Each of a combat robot's two motor controllers is screwed to the flank of its steel frame tube. Something must lie between them.

- Controller: an aluminium heat plate, 112 x 50 mm, with four M3 screws on a 104 x 36 mm pattern. It weighs 85 g.
- Tube: a painted flank 50.8 mm high, of which the middle 42.8 mm is flat, between corners of 4 mm radius. At each screw the rim of a rivet nut stands 0.5 mm proud and is 6 mm across.
- The heat plate must not touch the tube or the rims, even if the paint is scratched; the supply is 22.2 V.
- It must sit flat and take the screws' clamping force and the knocks of a bout.
- The screws allow up to 3 mm of thickness.
- Keep the mass down. Two a year.

Polycarbonate insulates and doesn't shatter when the robot is struck, so the pad is a flat frame, milled from 2 mm sheet; a laser would char it. Its outline follows the heat plate, 112 x 50 mm with 3 mm corners, and no metal edge can reach the tube. Only the steel screws could join the two. Their heads lie on the controller's circuit board, clear of the heat plate, but they pass the plate's 3.4 mm holes with only 0.2 mm to spare all round. Nothing centres them there, and with bare screws a knock that shifts the plate by 0.2 mm makes contact, so the pad alone doesn't insulate it surely.

Each screw therefore wears a polyimide sleeve of 3.1 mm bore and 0.1 mm wall; at 3.3 mm it still passes the hole. It also enters the rivet nut's plain mouth, which is 3.4 mm wide and reaches 3 mm below the flank, so a sleeve that ended at the rim could slip down and bare the screw. From the nut's thread to the screw's head it is 3 mm of mouth, 2 of pad, 3 of heat plate and 1.6 of board, 9.6 mm in all. The sleeve is cut to 9 mm: it isn't squeezed, and at its lowest it still ends 1 mm above the heat plate. Once the controller is fitted, the insulation between plate and tube is to be checked with a meter.

The four holes are 6.5 mm, not screw size: the rivet nuts' rims sit inside them, so the pad lies flat on the flank. With a 0.5 mm rim under 2 mm of sheet, the heat plate clears each rim by 1.5 mm.

The middle does no work, so a window of 94 x 40 mm takes it out. That leaves strips 5 mm wide along the long sides and 9 mm at the ends, and brings the pad from about 13 g to 4. Only about 1.4 mm of each long strip bears on the flank, as the tube's corners round away under the rest; the ends take the clamping force. The price is a thin edge, 0.75 mm outside each hole, which the clamped heat plate covers.

The part in FreeCAD (millimetres):

```python
"""Controller pad."""

import FreeCAD as App
import Part
from FreeCAD import Vector

CONTROLLER = (112, 50)
CONTROLLER_HOLES = (104, 36)
PAD_T = 2
PAD_WINDOW = (94, 40)
M3_RIVET_NUT = (3, 5, 7)


def rounded_plate(length, width, thickness, radius):
    plate = Part.makeBox(length, width, thickness, Vector(-length / 2, -width / 2, 0))
    corners = [e for e in plate.Edges if e.BoundBox.ZLength > thickness / 2]
    return plate.makeFillet(radius, corners)


def controller_sheet(thickness, hole=3.4):
    sheet = rounded_plate(*CONTROLLER, thickness, 3)
    holes = [
        Part.makeCylinder(hole / 2, thickness + 2, Vector(x, y, -1))
        for x in (-CONTROLLER_HOLES[0] / 2, CONTROLLER_HOLES[0] / 2)
        for y in (-CONTROLLER_HOLES[1] / 2, CONTROLLER_HOLES[1] / 2)
    ]
    return sheet.cut(holes)


part = controller_sheet(PAD_T, M3_RIVET_NUT[1] + 1.5)  # clears the rivet nuts' rims; each screw wears a 9 mm polyimide sleeve
part = part.cut(rounded_plate(*PAD_WINDOW, PAD_T, 3))

result = part
Part.show(result)
```
